A cable enters the open end of an aluminium tube on the robot's forearm, and the sawn edge would chafe it. Please protect it there.

The tube is 25 mm square outside with a 1.5 mm wall; its end face is your datum. The cable is 5 mm thick and comes in at a slant from above. It is threaded with its plug on, 12 mm across the corners. A 3 mm cross pin and a 4 mm cross rod pass through the tube, both 8 mm inside the end, and the tube's outside must stay free, because it slides into a close fitting. Outside the end you have 14 mm of length. The cable moves only slightly, and nothing else loads the piece. We fit 40 a year.

The edge has to be covered from inside, since nothing may stand proud of the tube. I use a square nylon bush: a spigot 21.6 mm across enters the 22 mm bore, and a 2 mm flange, 24.6 mm across, lies on the sawn face.

The spigot is only 4 mm long and so stops 2 mm before the cross rod, whose near side is 6 mm in, and 2.5 mm before the cross pin. That is too short to hold by friction, so it is glued; the 0.2 mm gap each side leaves room for adhesive and print scatter. Its leading edges have a 0.5 mm chamfer to find the bore.

The round hole is 13 mm, for the plug, and opens out by 1.5 mm at the mouth where the slanting cable bears.

Laser-sintered PA12 is tough and kind to a cable jacket, and so small a piece fits among other prints in the same build.

The part in OpenSCAD (millimetres):

```openscad
// Forearm plug.

$fn = 96;

PRINT_PLAY = 0.2;  // a side: the spigot's gap in the bore, and the flange's step in from the tube's outside
TUBE = 25;
TUBE_WALL = 1.5;
GUIDE_BORE = 13;
PLUG_T = 2;

r = GUIDE_BORE / 2;
length = 4;
corner = 1;
chamfer = 0.5;
eps = 0.01;

module rounded_square(half, radius) {
    offset(r = radius) square(2 * (half - radius), center = true);
}

// It lies on a tube's end at z = 0, and reaches so far down into it.
module tube_plug(length) {
    outer = TUBE / 2 - PRINT_PLAY;
    inner = TUBE / 2 - TUBE_WALL - PRINT_PLAY;

    hull()
        for (x = [-1, 1], y = [-1, 1])
            translate([x * (inner - corner), y * (inner - corner), -length]) {
                cylinder(h = chamfer, r1 = corner - chamfer, r2 = corner);
                translate([0, 0, chamfer]) cylinder(h = length - chamfer, r = corner);
            }
    linear_extrude(PLUG_T) rounded_square(outer, corner);
}

difference() {
    tube_plug(length);
    rotate_extrude()
        polygon([
            [0, -length - eps],
            [r, -length - eps],
            [r, PLUG_T - 1.5],
            [r + 1.5 + eps, PLUG_T + eps],
            [0, PLUG_T + eps]
        ]);
}
```
